This is the magnetic core of the rotor in a small induction motor that drives a vacuum pump. The motor is two-pole, runs on 230 V, 50 Hz, and gives 0.5 N m at 2,800 rpm.

Interfaces, about the shaft axis:
- Stator: bore 58 mm, 35 mm long. The air gap is 0.3 mm all round.
- Shaft: ground seat of 20 mm diameter, 36 mm long, ending at a 22 mm collar. The core is pressed on up to the collar and carries the full torque without a key.
- Cage: aluminium is die-cast through the finished core. It needs 18 bars of about 32.8 mm² each, joined at both ends by rings between 12 and 28.2 mm radius. No metal may run out into the air gap.

The rotor is balanced once the cage is in. Ambient is 0 to 50 °C. Yearly need: 3,000.

An alternating field would drive eddy currents through a solid core, so this one is a stack of 70 stamped sheets of 0.5 mm electrical steel, 35 mm long to match the stator.

The outside is 57.4 mm, which leaves the 0.3 mm gap in a 58 mm bore. It is ground after stacking, because a step between sheets would eat into so small a gap. The bore is 19.96 mm, a 0.04 mm press fit on the 20 mm seat, and takes the torque by friction.

The 18 slots are pear-shaped: 5 mm wide at 25.2 mm radius, 3.5 mm at 21. This gives each bar its 32.8 mm² and leaves teeth of nearly even width, 3.75 to 3.8 mm, so no part of a tooth saturates much before the rest. With parallel-sided slots the teeth would narrow toward the shaft.

A 1 mm bridge closes each slot on the outside and keeps the molten aluminium in.

The model, in FreeCAD:

```python
"""Rotor core."""

import math
import FreeCAD as App
import Part
from FreeCAD import Vector

STATOR_BORE = 58
CORE_L = 35
AIR_GAP = 0.3
BARS, BAR_ENDS = 18, ((25.2, 5), (21, 3.5))  # pear-shaped bars: place and diameter of each end
CAGE_SEAT = 20
CAGE_GRIP = 0.04


def polar(r, angle):
    return Vector(r * math.cos(math.radians(angle)), r * math.sin(math.radians(angle)), 0)


def cage_bars():
    (far, wide), (near, narrow) = BAR_ENDS
    turn = 90 + math.degrees(math.asin((wide - narrow) / 2 / (far - near)))
    flank = [Vector(r, 0, 0) + polar(d / 2, turn) for r, d in BAR_ENDS]
    other = [Vector(r, 0, 0) + polar(d / 2, -turn) for r, d in BAR_ENDS]
    outline = Part.Wire([
        Part.Arc(other[0], Vector(far + wide / 2, 0, 0), flank[0]).toShape(),
        Part.LineSegment(flank[0], flank[1]).toShape(),
        Part.Arc(flank[1], Vector(near - narrow / 2, 0, 0), other[1]).toShape(),
        Part.LineSegment(other[1], other[0]).toShape(),
    ])
    bar = Part.Face(outline).extrude(Vector(0, 0, CORE_L))
    # without skew
    return [bar.rotated(Vector(0, 0, 0), Vector(0, 0, 1), i * 360 / BARS) for i in range(BARS)]


stock = 0

core = Part.makeCylinder(STATOR_BORE / 2 - AIR_GAP + stock, CORE_L)
bore = Part.makeCylinder((CAGE_SEAT - CAGE_GRIP) / 2 - stock, CORE_L)

result = core.cut([bore] + cage_bars())
Part.show(result)
```
